Needed: the rear closure of a reducer's turning carrier. Heights are from the plane between the discs; the motor side is negative.

- It sits on three posts at -19, midway between the cranks. Each has two M10 threads at radius 55.5, ±10 degrees, and an 8 mm, 1:50 taper pin at radius 42.5.
- Nothing, screw heads included, may pass -38.
- A bearing ring of 160 bore and 178 outside spans -19 to -31. The plate pushes it forward with 14 kN through a spacer of 161 x 176 mm, 1 to 1.85 thick. Ring and spacer must come off again for service.
- Three cranks at radius 47 run in 42 mm cups, outer faces at -32, pushed outward. Behind each cup lies a shim, 0.4 to 1.1 thick, 0.8 as drawn, which must be held too.
- A motor shaft needs a 40 mm passage.
- It passes 2,695 N m to the posts momentarily.
- The fixed housing's bore is 190 mm.
- Yearly need: 10,000.

Ductile iron, sand cast as a stepped disc, suits a stiff plate with ground bearing seats. It is 19 mm thick, the full room between posts and back plane.

The hub is 160.04 across for a press in the bearing ring. Behind it a 178 mm lip, 5.8 thick, bears on the spacer and stays 6 mm clear of the housing. Three 14 mm notches cut through the lip down to the spacer's bore, so press pins can reach the spacer and push it and the ring off.

Counterbores 12 deep sink the M10 heads, with a washer under each, to 0.5 below the back face and leave 7 mm of iron under them. Screw friction alone may not hold the momentary torque, so the taper holes run on into the posts as one taper. The cup bores are 41.98, with circlip grooves backed by 3.45 mm of iron. They are ground while the plate is screwed to its carrier, and the two stay together.

The part in build123d (millimetres):

```python
"""End plate."""

from math import cos, radians, sin
from build123d import *

BACK_Z = -38  # the end plate's back face
EDGE = 0.5  # usual chamfer
LEAD_IN = 1  # chamfer where a bearing goes on
RING_W = 30  # width of the pin ring
CRANKS, CRANK_R = 3, 47
CENTRE_BORE = 40  # the way of the motor's pinion shaft
MAIN_BORE = 160
MAIN_W = 16
HUB_PRESS = 0.04
HUB_D = MAIN_BORE + HUB_PRESS
SHOULDER_Z = RING_W / 2 + MAIN_W
SPACER_BORE = 161
SPACER_T = 1.2
TAPER_D = 42
TAPER_W = 15
CUP_PRESS = 0.02  # the cups sit without play when the torque reverses
CUP_BORE = TAPER_D - CUP_PRESS
WASHER_T = 2
SHIM_T = 0.8
CONE_Z = RING_W / 2 + WASHER_T
CUP_Z = CONE_Z + TAPER_W
BORE_CLIP_Z = CUP_Z + SHIM_T
BORE_CLIP_T, BORE_GROOVE_D, BORE_GROOVE_W = 1.75, 44.5, 1.85  # DIN 472, 42
BOLT_HOLE_D = 11
WEB_Z = 19  # inner faces of carrier and end plate
POST_TURN = 180 / CRANKS
SCREW_R, SCREW_SPREAD = 55.5, 10
COUNTERBORE_D, COUNTERBORE_DEPTH = 17, 12
DOWEL_D, DOWEL_L, DOWEL_TAPER, DOWEL_R = 8, 30, 1 / 50, 42.5  # ISO 8736 taper pins with a pulling thread
DOWEL_DRIVE = 0.4  # past hand-tight: 0.008 of interference, which takes about 8 kN to pull
DOWEL_TIP_Z = DOWEL_L / 2 - WEB_Z
PLATE_D = 178
NOTCH_W = 14  # three notches in its lip let press pins push spacer and inner ring off
ON_BASE = (Align.CENTER, Align.CENTER, Align.MIN)
OVER = Rot(180, 0, 0)


def polar(radius, angle):
    return radius * cos(radians(angle)), radius * sin(radians(angle))


CRANK_ANGLES = [360 / CRANKS * k for k in range(CRANKS)]
POST_ANGLES = [a + POST_TURN for a in CRANK_ANGLES]
CRANK_PLACES = [polar(CRANK_R, a) for a in CRANK_ANGLES]
SCREW_PLACES = [polar(SCREW_R, a + side * SCREW_SPREAD) for a in POST_ANGLES for side in (-1, 1)]
DOWEL_PLACES = [polar(DOWEL_R, a) for a in POST_ANGLES]


def half_section(*corners):
    """Half section of a round piece, from corners (diameter, z) or (diameter, z, chamfer)."""
    with BuildSketch(Plane.XZ) as section:
        Polygon(*[(d / 2, z) for d, z, *_ in corners], align=None)
        for d, z, *size in corners:
            if size:
                chamfer(section.vertices().sort_by_distance((d / 2, z))[0], size[0])
    return section.sketch


def through_hole(d, low, high, edge):
    """A hole from low to high, chamfered at both mouths."""
    with BuildPart() as hole:
        revolve(half_section((0, low), (d + 2 * edge, low), (d, low + edge),
                             (d, high - edge), (d + 2 * edge, high), (0, high)), Axis.Z)
    return hole.part


def dowel_seat(z):
    """(Diameter, z) of the one taper that runs through the end plate into a post."""
    return DOWEL_D + (DOWEL_TIP_Z - DOWEL_DRIVE - z) * DOWEL_TAPER, z


def dowel_hole(mouth_z, end_z):
    """A length of that taper, with a chamfered mouth."""
    with BuildPart() as hole:
        revolve(half_section((0, mouth_z), (dowel_seat(mouth_z)[0] + 2 * EDGE, mouth_z), dowel_seat(mouth_z + EDGE),
                             dowel_seat(end_z), (0, end_z)), Axis.Z)
    return hole.part


# Closes the carrier behind the discs and preloads the main bearings. The two are ground as one and stay a pair
lip_z = -SHOULDER_Z - SPACER_T
with BuildPart() as plate:
    revolve(half_section(
        (CENTRE_BORE, BACK_Z, LEAD_IN), (PLATE_D, BACK_Z, EDGE), (PLATE_D, lip_z, EDGE),
        (HUB_D, lip_z), (HUB_D, -WEB_Z, LEAD_IN), (CENTRE_BORE, -WEB_Z, EDGE)), Axis.Z)
    with Locations(*CRANK_PLACES):
        add(through_hole(CUP_BORE, BACK_Z, -WEB_Z, EDGE), mode=Mode.SUBTRACT)
        with Locations((0, 0, -BORE_CLIP_Z - BORE_CLIP_T)):
            Cylinder(BORE_GROOVE_D / 2, BORE_GROOVE_W, align=ON_BASE, mode=Mode.SUBTRACT)
    with Locations(*DOWEL_PLACES):
        add(dowel_hole(BACK_Z, -WEB_Z), mode=Mode.SUBTRACT)
    with BuildSketch(Plane.XY.offset(BACK_Z)), PolarLocations(SPACER_BORE / 2 + NOTCH_W, CRANKS, POST_TURN):
        SlotOverall(2 * NOTCH_W, NOTCH_W)
    extrude(amount=lip_z - BACK_Z, mode=Mode.SUBTRACT)
    with Locations(*[Pos(x, y, BACK_Z) * OVER for x, y in SCREW_PLACES]):
        CounterBoreHole(BOLT_HOLE_D / 2, COUNTERBORE_D / 2, COUNTERBORE_DEPTH)

result = plate.part
```
